An infrared receiver sits behind the face of a small crawling toy and must see a 940 nm handset without being seen itself. Design what covers it.

The face has a round socket of 5.3 mm with a horizontal axis. Take as datum the point on that axis 1.9 mm ahead of the receiver's lens tip. Behind the datum the socket is a cylinder, and ahead of it a half ball of the same diameter, so that below the axis the face laps over the part by up to about 1 mm. The part goes in from behind. The lens is a 2 mm radius ball, 0.7 mm below the axis. The face slopes back and crosses the axis about 0.9 mm ahead of the datum; below the axis, the socket's wall leaves the rear of the part uncovered.

Signals come from ahead, above and both sides, at up to 3 m. Children will press and pick at the part, and it must not come out. Indoor use, 200,000 a year.

The cover has to pass 940 nm and look black, so it is polycarbonate with a dye that stops visible light. PC also stands up to prodding. It is injection moulded in one shot.

A half ball of 5.2 mm diameter takes signals from above and the sides as well as from ahead. It stands about 1.7 mm proud of the face. Below the axis the face laps over it, so a pull straight ahead meets that edge as well as the glue. The inside is a concentric half ball of 1.5 mm radius, so the wall is 1.1 mm all over and bends the light little.

Behind the dome a plain shank runs back 1.5 mm. It gives the glue a cylinder to hold, with 0.05 mm all round in the socket, and ends 0.4 mm short of the lens. The gate goes on this shank. Turned downward at assembly, its scar lies where the socket's wall is open, so it neither shows nor jams the fit.

CAD program (CadQuery, mm):

```python
"""Receiver window. The origin is the datum, and +z points ahead along the socket's axis."""

import math

import cadquery as cq

WALL = 1.1
WINDOW_D = 5.2
WINDOW_LENGTH = 1.5


def bullet(radius, length):
    """Half a ball above z = 0 on a shank."""
    middle = radius * math.sqrt(0.5)
    return (
        cq.Workplane("XZ")
        .moveTo(0, -length)
        .lineTo(radius, -length)
        .lineTo(radius, 0)
        .threePointArc((middle, middle), (0, radius))
        .close()
        .revolve(360, (0, 0), (0, 1))
    )


window = bullet(WINDOW_D / 2, WINDOW_LENGTH).cut(
    bullet(WINDOW_D / 2 - WALL, WINDOW_LENGTH)
)

result = window
```
